A depth camera has to ride on the side of a robot's tool, where brackets and steel studs can strike it. The camera measures 90 × 25 × 25 mm with rounded ends, weighs 75 g, and has two M3 threads in its back, 45 mm apart; its USB plug enters at one end, level with its middle. The tool's face is 70 mm wide, 5 mm thick and has two M4 threads, 38 mm apart, on a line across the camera's length. The camera must look straight out with nothing in its view, and come off for replacement. Dust and rain are normal. Two go on each robot, 40 a year.

Knocks are the main risk, so the camera sits inside a block instead of on a plate. The block is 116 × 50 × 32 mm, with a pocket 25 mm deep that brings the lens face flush with the rim. About 12 mm of nylon, less at the screw wells and the plug's hole, stands round it and takes a blow from the side, while nothing reaches into the view. From the front, a stud narrower than the 25.8 mm pocket, or a bracket's corner, still strikes the lenses. No rim can stop that and leave the view open, so the arm's path must keep studs and brackets off the face.

The pocket has 0.4 mm of play all round. The camera is screwed from behind, with its M3 heads sunk 3.5 mm into the 7 mm back, so that the block still lies flat on the tool. The M4 screws go in from the front, through deep wells above and below the pocket; camera and holder come off as one.

A 15 mm hole through one end wall takes the plug. The wall is 12.6 mm thick, so the plug's grip must go in as well, and on a USB-C plug that may measure 12.35 × 6.5 mm, 14 mm from corner to corner; an 11 mm hole would be 3 mm too narrow. The hole is 58 mm deep and stops in the pocket, for in the far wall it would only let in dust and rain. Once the plug is in, silicone closes the hole round it and the 0.4 mm gap round the camera. It is a neutral-curing one, which doesn't corrode the contacts, and it can be cut out for a replacement.

PA12 printed from powder is tough and needs no mould, and it forms pocket, wells and sunk seats in one go.

The model, in FreeCAD:

```python
"""Camera holder. Its back lies on z = 0."""

import FreeCAD as App
import Part
from FreeCAD import Vector

CLEAR = {2: 2.4, 3: 3.4, 4: 4.5, 5: 5.5, 6: 6.6, 8: 9, 10: 11, 12: 13, 16: 17, 20: 21}
SINK = {3: 6.2, 4: 7.5, 5: 9.1, 6: 10.5, 8: 14, 10: 18}  # counterbores
CAMERA, HOLDER, HOLDER_SCREW_Z = (90, 25, 25), (116, 50, 32), 19
DOWN = Vector(0, 0, -1)
UP = Vector(0, 0, 1)


def rounded_box(length, width, height, radius, z=0):
    """A box centred on the z axis, with round upright edges."""
    box = Part.makeBox(length, width, height, Vector(-length / 2, -width / 2, z))
    return box.makeFillet(radius, [e for e in box.Edges if e.BoundBox.ZLength > height / 2])


def drill(places, diameter, depth, direction=DOWN):
    """Holes that go down from each place, or in the given direction."""
    return [Part.makeCylinder(diameter / 2, depth, place, direction) for place in places]


def counterbore(seats, thread, depth, above, direction=DOWN):
    """Clearance holes under screw seats, with room for the heads."""
    heads = [seat - direction * above for seat in seats]
    return drill(seats, CLEAR[thread], depth, direction) + drill(heads, SINK[thread], above, direction)


def grid(xs, ys, z=0):
    return [Vector(x, y, z) for x in xs for y in ys]


def both(size):
    return (-size, size)


holder = rounded_box(*HOLDER, 5)
holder = holder.makeChamfer(1.5, [e for e in holder.Edges if e.CenterOfMass.z > HOLDER[2] - 0.01])
holder = holder.cut(rounded_box(CAMERA[0] + 0.8, CAMERA[1] + 0.8, CAMERA[2], 8, HOLDER[2] - CAMERA[2]))

holes = counterbore(grid([0], both(HOLDER_SCREW_Z), 7), 4, 7, HOLDER[2])
holes += counterbore(grid(both(22.5), [0], 3.5), 3, 4, 3.5, UP)
holes += drill([Vector(HOLDER[0] / 2, 0, HOLDER[2] - CAMERA[2] / 2)], 15, HOLDER[0] / 2, Vector(-1, 0, 0))  # for the plug and its grip; silicone closes it
for hole in holes:
    holder = holder.cut(hole)

result = holder
Part.show(result)
```
